This is the floor of a small camera pod under a drone's nose. Coordinates start at the lens's tilt axis: y rearward, z up. The ground is at z = -20 when the aircraft stands.

The pod above is a box, 28.6 wide, from y = -8 to 29, with its open rim at z = -3.3 and 1.2 mm walls. Inside are two columns at x ±9.6, y = 10, 3.8 mm across, which end at z = 12 with 1.35 mm holes. It holds the upper half of each tilt bearing, centred at x ±6.8. The lens case has 3.0 mm trunnions, a drum between them 11.6 mm across and 10.8 wide, and a barrel 10.2 mm across and 9 long. It turns from level to straight down, and your part stops it there. A 3 x 1 O-ring on each trunnion, squeezed to 0.8 mm between the drum and the bearing's inner face, holds the tilt. A board, 25 wide and 1 thick, stands at y = 19 with its lower edge on your part, and gives off 1 W.

The pod is closed last and must open again for repair. Count on 50,000 a year and rough landings.

The base has to close the pod, complete the bearings and let the lens look down. It is a 1.2 mm ABS plate with everything else moulded on it.

Two cheeks rise to the tilt axis with the lower halves of the 3.2 mm bearings, so screwing on the base traps the trunnions. A slot, 11.4 mm wide, is open to the front. Its rear end is 5.12 mm behind the axis, where the barrel meets it when it looks straight down.

The columns end well above the plate. I bring the fixing up to them with two hollow towers, so a short 1.7 x 5 screw does: its head sits on a 1.2 mm floor and 3.8 mm of thread enters the column. All these hollows open along the mould's pull.

A lip at the rear locates the plate inside the box. Two pairs of ribs hold the board's lower edge, and five slots under it let in cool air. Two small hollow feet flank the lens slot.

CAD program (build123d, mm):

```python
"""Camera base. The lens's tilt axis lies at y = -65, z = 20 here, and the ground at z = 0."""

import math
from functools import cache
from build123d import *

WALL = 1.3
THIN = 1.2
RIB = 1.0
DRAFT = 0.6
PLAY = 0.1
RUN = 0.2
CLEAR_D = 1.9
HEAD_BORE = 3.6
CUP_D = 5.9
CAMERA = [(14.3, -73, 1.6), (14.3, -36, 1.6)]
CAMERA_FLOOR = 15.5
ARCH_R = 5.6
TILT_Y, TILT_Z = -65, 20
DRUM_W = 10.8
BARREL_R = 5.1
TRUNNION_D = 3
O_RING_GAP = 0.8
CAMERA_SCREW, CAMERA_CUP_TOP = (9.6, -55), 32
CAMERA_FOOT = (8.4, -69.4, 5.1, 6, 2.6)  # x, y, width, length, height
WIFI, WIFI_Y = (25, 1.0, 21.8), -46
WIFI_WAY = (0, -45, 16, 10)  # x, y, width, length of an opening in the pod's roof; the vents here are centred on its y
CAMERA_VENT_W = 1.5
CAMERA_VENT_PITCH = 3
BASE_VENTS = 5
BASE_VENT_L = 12
SUB = Mode.SUBTRACT
BASE = (Align.CENTER, Align.CENTER, Align.MIN)


def tan(degrees):
    return math.tan(math.radians(degrees))


def flipped(corners):
    return [(-c[0], *c[1:]) for c in corners]


def both_sides(half):
    return [*half, *flipped([c for c in half[::-1] if c[0]])]


def oblong(x, y, length, width, radius=0):
    return [(x + i * length / 2, y + j * width / 2, radius) for i, j in ((-1, -1), (1, -1), (1, 1), (-1, 1))]


def sketch(corners, z=0.0, inset=0.0):
    """A level face through corners (x, y, radius), drawn in all round by inset."""
    if sum(a[0] * b[1] - a[1] * b[0] for a, b in zip(corners, corners[1:] + corners[:1])) < 0:
        corners = corners[::-1]
    points, bends, edges = [Vector(c[0], c[1], z) for c in corners], [], []
    for k, corner in enumerate(corners):
        a, b = (points[k] - points[k - 1]).normalized(), (points[(k + 1) % len(points)] - points[k]).normalized()
        half = math.atan2(a.cross(b).Z, a.dot(b)) / 2
        inward, sign = Vector(0, 0, 1).cross(a + b).normalized(), math.copysign(1, half)
        point = points[k] + inward * (inset / math.cos(half))
        radius = max(corner[2] - inset * sign, 0.3) if corner[2:] and corner[2] else 0
        reach = radius * math.tan(abs(half))
        bends.append((point - a * reach, point + inward * (sign * radius * (1 / math.cos(half) - 1)), point + b * reach, radius))
    for (start, middle, end, radius), after in zip(bends, bends[1:] + bends[:1]):
        if radius:
            edges.append(Edge.make_three_point_arc(start, middle, end))
        if (after[0] - end).length > 1e-6:
            edges.append(Edge.make_line(end, after[0]))
    return Face(Wire(edges))


def drafted(corners, tip, root, inset=0.0, lean=DRAFT, mode=Mode.ADD):
    """A pad, rib or pocket that has its outline at the height tip and widens toward root."""
    loft([sketch(corners, tip, inset), sketch(corners, root, inset - abs(root - tip) * tan(lean))], ruled=True, mode=mode)


def boss(spots, tip, root, d, lean=DRAFT, mode=Mode.ADD):
    """Round bosses or bores that are d across at the height tip and widen toward root."""
    with Locations(*[Location((s[0], s[1], tip), (0 if root > tip else 180, 0, 0)) for s in spots]):
        Cone(d / 2, d / 2 + abs(root - tip) * tan(lean), abs(root - tip), align=BASE, mode=mode)


def straight(spots, z0, z1, d, mode=SUB):
    """Pin holes and seats, which have no draft."""
    with Locations(*[(s[0], s[1], min(z0, z1)) for s in spots]):
        Cylinder(d / 2, abs(z1 - z0), align=BASE, mode=mode)


def screw_seat(spots, seat, mouth):
    """A counterbore from mouth to the seat of a screw's head, and the shank's hole beyond it."""
    boss(spots, seat, mouth, HEAD_BORE, mode=SUB)
    straight(spots, seat, seat + math.copysign(WALL + 0.1, seat - mouth), CLEAR_D)


CHEEK_X = DRUM_W / 2 + O_RING_GAP + THIN / 2


def trunnion_bore():
    with Locations((0, TILT_Y, TILT_Z)):
        Cylinder((TRUNNION_D + RUN) / 2, 2 * CHEEK_X + 2, rotation=(0, 90, 0), mode=SUB)


def wifi_slots(x, tip, root):
    """Two pairs of ribs that hold an edge of the Wi-Fi board."""
    for face in (1, -1):
        rib = oblong(x, WIFI_Y + face * ((WIFI[1] + RIB) / 2 + PLAY), 2.2, RIB)
        drafted(rib, tip, root)
        drafted(flipped(rib), tip, root)


@cache
def make_camera_base():
    plan, top, columns = both_sides(CAMERA), CAMERA_FLOOR + THIN, both_sides([CAMERA_SCREW])
    x, y, width, length, height = CAMERA_FOOT
    with BuildPart() as base:
        loft([sketch(plan, CAMERA_FLOOR, 0.8), sketch(plan, top - 0.3, 0.02), sketch(plan, top)], ruled=True)
        for side in (1, -1):
            drafted(oblong(side * CHEEK_X, TILT_Y, THIN, 8), TILT_Z, top - 0.5)
            foot = oblong(side * x, y, width, length, 0.8)
            loft([sketch(foot, CAMERA_FLOOR - height, 0.5), sketch(foot, CAMERA_FLOOR - height + 0.6, 0.05), sketch(foot, CAMERA_FLOOR + 0.2)], ruled=True)
            drafted(oblong(side * (x + 0.7), y, 1.4, length - 2.6), CAMERA_FLOOR - height + THIN, top + 0.1, mode=SUB)
        drafted(oblong(0, CAMERA[1][1] - THIN - PLAY - RIB / 2 - 0.05, 20, RIB), top + 1.2, top - 0.5)  # locating lip
        trunnion_bore()
        slot_end = TILT_Y + BARREL_R + 0.02  # stops the lens when it looks down
        extrude(sketch(oblong(0, slot_end - 10, 2 * ARCH_R + 0.2, 20), CAMERA_FLOOR - 1), THIN + 2, mode=SUB)
        for k in range(BASE_VENTS):
            vent = oblong((k - (BASE_VENTS - 1) / 2) * CAMERA_VENT_PITCH, WIFI_WAY[1], CAMERA_VENT_W, BASE_VENT_L, 0.7)
            extrude(sketch(vent, CAMERA_FLOOR - 1), THIN + 2, mode=SUB)
        wifi_slots(10, top + 2.5, top - 0.5)
        boss(columns, CAMERA_CUP_TOP, top - 0.5, CUP_D)
        screw_seat(columns, CAMERA_CUP_TOP - THIN, CAMERA_FLOOR - 0.5)
    return base.part


result = make_camera_base()
```
